- Needed: 4,000 a year of a hand-turned piece that locks the folding arm of a spraying drone in its flight position.
- Datum: the plane where the fixed fork and the arm's barrel meet, on the arm's axis; x outward.
- Fork: external thread M64 x 3 from x -22 to 0, the last 2 mm chamfered; its body widens from x -27 inward.
- Barrel: 60.6 mm across, ends at x +38 in a flat shoulder; a 50 mm tube goes on from there. The piece draws the barrel against the fork, and when released it slides out along the tube.
- Catch: a spring leaf 6 mm wide under the fork reaches from x -21 to -11, its inner face 34.5 to 35.5 mm from the axis. It must stop rotation in small steps against a hand's 15 N m.
- Load: 268 N m of bending across the joint.
- Room: 45 mm from the axis, as a propeller passes above.
- Wet gloves, grit and pesticide.

Grip and locking can share one feature. Fourteen square flutes, 7 mm wide, run along a 73 mm round: gloves hold them, and the 6 mm leaf drops between their flanks. One step is 3/14 = 0.21 mm of draw. Because the flutes run straight through, they come free with the 6061-T6 extrusion, and only the bore and ends are turned.

Inside, about 19 mm of full thread engages, more than six turns. A 6 mm relief gives the threading tool its run-out, and the bore then fits over the barrel with 0.08 mm each side. The end wall is 7 mm thick, pulls on the barrel's shoulder through a shim ring and clears the tube by 0.3 mm.

The ring is there because a bare sleeve mostly comes up tight between two flutes, and a hand's 15 N m, about 1.5 kN of pull, stretches it by less than 0.01 mm; turned back to the last flute, it would leave up to 0.2 mm of gap, and the arm would rock. Each arm therefore gets a stainless steel ring, 51 x 60 mm and 0.1 to 0.3 mm thick in steps of 0.02, glued inside the end wall and chosen so that a flute meets the leaf when the sleeve is hand-tight. To find its size, the fitter tightens the bare sleeve by hand and turns it back, by 12 degrees or more, until the leaf drops in and stops it. Each 2.4 degrees ask for 0.02 mm of ring, rounded down, which leaves 0.02 mm of gap at most. The glue sets with the sleeve tight on the greased shoulder, so that its film stays thin. While it is wet, the leaf must drop in within 2.4 degrees of tight; if it does not, the film has used up the rounding, and the next thinner ring goes in. Sleeve and arm are then a pair, and a worn thread asks for a thicker ring.

The relief is the weak section. Counting metal only from radius 32.2 to the flutes' floor at 34.6, the modulus is 8,130 mm3 and 268 N m gives 33 MPa. Hard anodising protects a thread that is turned every day with grit about.

The model, in FreeCAD:

```python
"""Lock sleeve. Here x runs outward from the drone's centre; the brief's datum lies at x = BUTT_X."""

import FreeCAD as App
import Part
from FreeCAD import Vector

BUTT_X = 548
LOCK_D = 64
LOCK_PITCH = 3
LOCK_RELIEF = (BUTT_X, BUTT_X + 6)
NOSE_R = LOCK_D / 2
LOCK_CORE_R = LOCK_D / 2 - 0.541 * LOCK_PITCH
BARREL_END = 586  # a shim ring of 0.1 to 0.3, glued to the end wall here, brings a flute to the leaf when the sleeve is tight
SLEEVE_START, SLEEVE_END, SLEEVE_R, FLUTES, FLUTE_W, FLUTE_R = 526.5, 593, 36.5, 14, 7, 34.6
TUBE_D = 50
SLEEVE_OUTSIDE = [(33.6, SLEEVE_START), (SLEEVE_R + 0.4, SLEEVE_START + 6), (SLEEVE_R + 0.4, SLEEVE_END - 15), (34, SLEEVE_END - 8), (30, SLEEVE_END)]
SLEEVE_INSIDE = [(TUBE_D / 2 + 0.3, SLEEVE_END), (TUBE_D / 2 + 0.3, BARREL_END), (LOCK_CORE_R, BARREL_END), (LOCK_CORE_R, LOCK_RELIEF[1]), (NOSE_R + 0.2, LOCK_RELIEF[1]),
                 (NOSE_R + 0.2, LOCK_RELIEF[0]), (NOSE_R, LOCK_RELIEF[0]), (NOSE_R, SLEEVE_START + 0.4), (NOSE_R + 0.4, SLEEVE_START)]
X_AXIS = Vector(1, 0, 0)


def turned(profile):
    """Revolves a profile of (radius, place along the axis)."""
    points = [Vector(x, 0, r) for r, x in profile]
    face = Part.Face(Part.makePolygon(points + points[:1]))
    return face.revolve(Vector(0, 0, 0), X_AXIS, 360)


def flute_cutter():
    """The flute at the top of the sleeve, with its two floor corners rounded."""
    box = Part.makeBox(SLEEVE_END - SLEEVE_START, FLUTE_W, 3, Vector(SLEEVE_START, -FLUTE_W / 2, FLUTE_R))
    floor_edges = [e for e in box.Edges if abs(e.CenterOfMass.z - FLUTE_R) < 1e-6 and e.BoundBox.XLength > 1]
    return box.makeFillet(0.4, floor_edges)


bar = Part.makeCylinder(SLEEVE_R, SLEEVE_END - SLEEVE_START, Vector(SLEEVE_START, 0, 0), X_AXIS)
sleeve = bar.common(turned(SLEEVE_OUTSIDE + SLEEVE_INSIDE))
flute = flute_cutter()
sleeve = sleeve.cut([flute.rotated(Vector(0, 0, 0), X_AXIS, 360 * k / FLUTES) for k in range(FLUTES)])

result = sleeve.removeSplitter()
Part.show(result)
```
